This cover closes one end of a twin-bore air actuator, carries the screws that limit its swing, and turns the air round into the bores.

- Datum: joint face, midway between the bores; x across, y up, z outward.
- Body: 63 × 29 mm; 18 mm bores at x ±15.2, y 0.
- Air arrives through 3 mm holes at (±24.7, 9.5). Each must reach the bore on its own side only.
- A gasket lies in the body's recess and seals on the joint face. Its rings are 18.9 mm inside and 21.3 mm outside round the bores, 3.3 and 5.7 mm round the air holes. Nothing else keeps the large rings out of the bores.
- Pistons: 17.4 mm flanges come within 3.2 mm of the joint, 10 mm noses within 0.2 mm.
- M8 stop screws on the bore axes, adjustable from outside, each with a 15 mm seal washer. Blow: 1,000 N.
- M5 × 16 bolts at (0, 9.5) and (±25.2, −10), heads 8.5 mm across.
- At most 16 mm thick. Air at 1.0 MPa. 20,000 a year.

Die-cast A380 suits the volume and gives the wells, pockets and bolt notches in one shot. The casting is impregnated and leak-tested, because pores would leak at 1.0 MPa.

Hollow spigots, 17.9 mm across and 2.5 mm high, enter the bores. They centre the cover, keep the gasket in its recess and stay clear of the piston flanges. Behind each lies a well 6 mm deep. That leaves 8 mm of M8 thread in the 14 mm cover. Even on half the thread's cylinder, the blow makes 1,000 / (0.5 × π × 6.8 × 8) = 12 MPa.

The air has to turn two corners, which a die can't core. On each side a 2.5 mm hole drilled down from the top meets the air hole, and another from the flank leads on into the well. Their mouths have 2.95 mm seats for pressed 3 mm balls.

The bolt heads sit at 7.5 mm, so 8.5 mm of each bolt reaches the body.

CAD program (FreeCAD, mm):

```python
"""End cover."""

import math
import FreeCAD as App
import Part
from FreeCAD import Vector

SIDES = (-1, 1)
LEAD_IN = 0.4  # chamfer of the spigots
EDGE = 0.3  # broken edge
BORE_Y = 15.2
BORES = [(s * BORE_Y, 0) for s in SIDES]
PASSAGE_D, PASSAGE_Y, PASSAGE_V = 3, 24.7, 9.5  # lengthwise air passages
PASSAGES = [(s * PASSAGE_Y, PASSAGE_V) for s in SIDES]
TOP_BOLT, CORNER_BOLT = (0, 9.5), (25.2, -10)
BOLTS = [TOP_BOLT, *[(s * CORNER_BOLT[0], CORNER_BOLT[1]) for s in SIDES]]
STOP_TAP = (8, 1.25, 6.8)
COVER_W, COVER_H, COVER_T, COVER_R = 62.5, 28.5, 14, 0.8
DRAFT = 1.3
CORE_DRAFT = 2.5
CORE_R = 0.6
BOLT_HOLE_D = 5.3
BOLT_SEAT = 7.5
NOTCH_W = 9.4
SPIGOT_D, SPIGOT_BORE, SPIGOT_H = 17.9, 15, 2.5  # pilots in the bores
WELL_DEPTH, POCKET_DEPTH = 6, 10.5  # cored from the joint side; 8 of thread is left for the stop bolts
END_POCKETS = [((0, -8), (0, 1), 5.6), ((-7, -10.3), (7, -10.3), 4), *[((s * 8, 10.8), (s * 8, 10.8), 3.8) for s in SIDES]]
FLANK_Y, FLANK_V, FLANK_SLOPE = 28.5, (-4, 5.8), 1  # channel in each side of the end cover
DRILLING_D, DRILLING_Z, AIR_HOLE_DEPTH = 2.5, 4, 9
BALL_SEAT_D = 2.95
BALL_SEAT_DEPTH = 2.4


def hole(d, depth, mouth, drill, point=118):
    """The room of a hole below z = 0: d to depth, a chamfered mouth with 1 free above it, and beyond it the drill's (diameter, depth)."""
    r, end = drill[0] / 2, drill[1]
    outline = [(0, 1), (d / 2 + mouth, 1), (d / 2 + mouth, 0), (d / 2, -mouth), (d / 2, -depth), (r, -depth), (r, -end), (0, -end - r / math.tan(math.radians(point / 2)))]
    wire = Part.makePolygon([Vector(x, 0, z) for x, z in outline + outline[:1]])
    return Part.Face(wire).revolve(Vector(0, 0, 0), Vector(0, 0, 1), 360)


def drafted(centres, radius, start, end, draft):
    """A drafted block with round corners, from one height to another; the corner centres run counterclockwise."""
    count = len(centres)
    wires = []
    for z, r in ((start, radius), (end, radius - abs(end - start) * math.tan(math.radians(draft)))):
        points = [Vector(x, y, z) for x, y in centres]
        ways = [(points[(i + 1) % count] - points[i]).normalize() for i in range(count)]
        edges = []
        for i in range(count):
            a, b = points[i], points[(i + 1) % count]
            way, turn = ways[i], ways[(i + 1) % count]
            side = Vector(way.y, -way.x, 0) * r
            next_side = Vector(turn.y, -turn.x, 0) * r
            tip = (way - turn).normalize() * r
            edges.append(Part.LineSegment(a + side, b + side).toShape())
            edges.append(Part.Arc(b + side, b + tip, b + next_side).toShape())
        wires.append(Part.Wire(edges))
    return Part.makeLoft(wires, True, True)


def edges_at(shape, z):
    return [e for e in shape.Edges if abs(e.CenterOfMass.z - z) < 1e-4]


def cover_block():
    """The cover's outside: a drafted block with a notch for each bolt head."""
    x, y = COVER_W / 2 - COVER_R, COVER_H / 2 - COVER_R
    block = drafted([(-x, -y), (x, -y), (x, y), (-x, y)], COVER_R, 0, COVER_T, DRAFT)
    block = block.makeFillet(EDGE, edges_at(block, COVER_T))

    y, v = TOP_BOLT
    top = drafted([(y, v), (y, v + NOTCH_W)], NOTCH_W / 2, COVER_T, BOLT_SEAT, DRAFT)
    y, v = CORNER_BOLT
    corner = drafted([(y, v - NOTCH_W), (y + NOTCH_W, v - NOTCH_W), (y + NOTCH_W, v), (y, v)], NOTCH_W / 2, COVER_T, BOLT_SEAT, DRAFT)
    for notch in (top, corner, corner.mirror(Vector(0, 0, 0), Vector(1, 0, 0))):
        block = block.cut(notch)
    return block


def spigots():
    """Two pilots that enter the bores and keep the gasket in its recess; the wells hollow them."""
    pilots = []
    for y, v in BORES:
        pilot = Part.makeCylinder(SPIGOT_D / 2, SPIGOT_H, Vector(y, v, -SPIGOT_H))
        pilots.append(pilot.makeChamfer(LEAD_IN, edges_at(pilot, -SPIGOT_H)))
    return pilots


def cores(slots, start, end):
    """Tapered die cores with round tips, from one height up to another; each is (from, to, width)."""
    rooms = []
    for a, b, width in slots:
        if a == b:
            tip = width / 2 - (end - start) * math.tan(math.radians(CORE_DRAFT))
            core = Part.makeCone(width / 2, tip, end - start, Vector(a[0], a[1], start))
        else:
            core = drafted([a, b], width / 2, start, end, CORE_DRAFT)
        rooms.append(core.makeFillet(CORE_R, edges_at(core, end)))
    return rooms


def end_cover_outside():
    low, high = FLANK_V
    rim, floor = COVER_W / 2 + 1, FLANK_Y - (COVER_T - DRILLING_Z) * math.tan(math.radians(DRAFT))
    slope = math.atan((FLANK_SLOPE + EDGE) / (rim - floor))
    # centres of the channel's corner rounds; the outer two lie clear of the cover
    inner = floor + COVER_R
    bottom = low + FLANK_SLOPE - COVER_R * math.tan(slope) + COVER_R / math.cos(slope)
    centres = [(inner, bottom), (rim, bottom - (rim - inner) * math.tan(slope)), (rim, high - COVER_R), (inner, high - COVER_R)]
    flank = drafted(centres, COVER_R, COVER_T, 0, DRAFT)
    cover = cover_block().cut(flank)
    return cover.cut(flank.mirror(Vector(0, 0, 0), Vector(1, 0, 0)))


def end_cover_casting():
    cover = end_cover_outside().multiFuse(spigots()).removeSplitter()
    well_d = SPIGOT_BORE + 2 * SPIGOT_H * math.tan(math.radians(CORE_DRAFT))
    cover = cover.cut(cores([(at, at, well_d) for at in BORES], -SPIGOT_H, WELL_DEPTH))
    cover = cover.cut(cores([(at, at, PASSAGE_D) for at in PASSAGES], -1, AIR_HOLE_DEPTH))
    cover = cover.cut(cores(END_POCKETS, -SPIGOT_H, POCKET_DEPTH))
    return cover.removeSplitter()


def drillings():
    """Mouth, direction and depth of the end cover's cross drillings, which lead from each passage to its well."""
    top = COVER_H / 2 - DRILLING_Z * math.tan(math.radians(DRAFT))
    down = [((y, top, DRILLING_Z), (0, -1, 0), top) for y, _ in PASSAGES]
    across = [((s * FLANK_Y, 0, DRILLING_Z), (-s, 0, 0), FLANK_Y - BORE_Y - SPIGOT_BORE / 2 + 1) for s in SIDES]
    return down + across


cover = end_cover_casting()
for y, v in BOLTS:
    cover = cover.cut(Part.makeCylinder(BOLT_HOLE_D / 2, BOLT_SEAT, Vector(y, v, 0)))
for y, v in BORES:
    cover = cover.cut(Part.makeCylinder(STOP_TAP[0] / 2, COVER_T, Vector(y, v, 0)))
for at, along, depth in drillings():
    room = hole(BALL_SEAT_D, BALL_SEAT_DEPTH, EDGE, (DRILLING_D, depth))
    room.Placement = App.Placement(Vector(*at), App.Rotation(Vector(0, 0, 1), Vector(*along) * -1))
    cover = cover.cut(room)

result = cover.removeSplitter()
Part.show(result)
```
